- A motor's terminal box is opened to connect the supply, then closed and hosed down. Keep water and dust out at its lid, to IP55.
- Take sizes in mm from the centre of the box's rim.
- The rim is 64 x 60 outside with 4 mm corner radii. Its walls are 2.5 wide, and each corner is a solid post 9.5 square.
- Four M4 screws pass through the joint at (±26, ±24), into blind threads in the posts.
- The lid has the same outline and presses on a flat border at least 4 wide.
- There is no hard stop between lid and box; the screws alone set the squeeze.
- Terminals fill the middle, which must stay open.
- Halls reach 40 °C, and fitters may have gear oil on their hands.
- Yearly need: 3,000.

- **One piece of 1 mm NBR sheet:** it stands water and gear oil, and a steel-rule die cuts it flat in one stroke. It is meant to be squeezed to about 0.8 mm. With no hard stop, that depends on even tightening.
- **Outside:** 64 x 60 mm with 4 mm corners, flush with box and lid, so the fitter can see that it lies straight.
- **Border, 4.5 mm wide:** it covers the 2.5 mm wall and reaches 2 mm further in. A strip as narrow as the wall would be limp to handle and could slip off it.
- **Corners:** the opening steps round the posts, also 2 mm further in. That leaves about 3.5 mm of rubber between each screw hole and the opening. Cut to the posts' own edges, it would be 1.4 mm and tear easily.
- **Screw holes:** 4.2 mm, close round the M4 screws, which hold the gasket in place.

CAD program (build123d, mm):

```python
"""Lid gasket."""

from build123d import *

GASKET_SHEET = 1
BOX = (64, 60)
BOX_WALL = 2.5
LID_SCREWS = [(u, v) for u in (-26, 26) for v in (-24, 24)]


def outline(points, radius=0):
    """A closed outline with rounded corners."""
    with BuildSketch(mode=Mode.PRIVATE) as sketch:
        Polygon(*points, align=None)
        if radius:
            fillet(sketch.vertices(), radius)
    face = sketch.sketch.face()
    return face if face.normal_at().Z > 0 else -face


def box_inside(wall=BOX_WALL):
    """The box's mouth: its corners hold the lid's screws."""
    u, v = BOX[0] / 2 - wall, BOX[1] / 2 - wall
    corner = [(u, v - 7), (u - 7, v - 7), (u - 7, v)]
    half = corner + [(-x, y) for x, y in corner[::-1]]
    return outline(half + [(-x, -y) for x, y in half], 2.5)


with BuildPart() as gasket:
    with BuildSketch():
        RectangleRounded(*BOX, 4)
        add(box_inside(4.5), mode=Mode.SUBTRACT)
        with Locations(*LID_SCREWS):
            Circle(2.1, mode=Mode.SUBTRACT)
    extrude(amount=GASKET_SHEET)

result = gasket.part
```
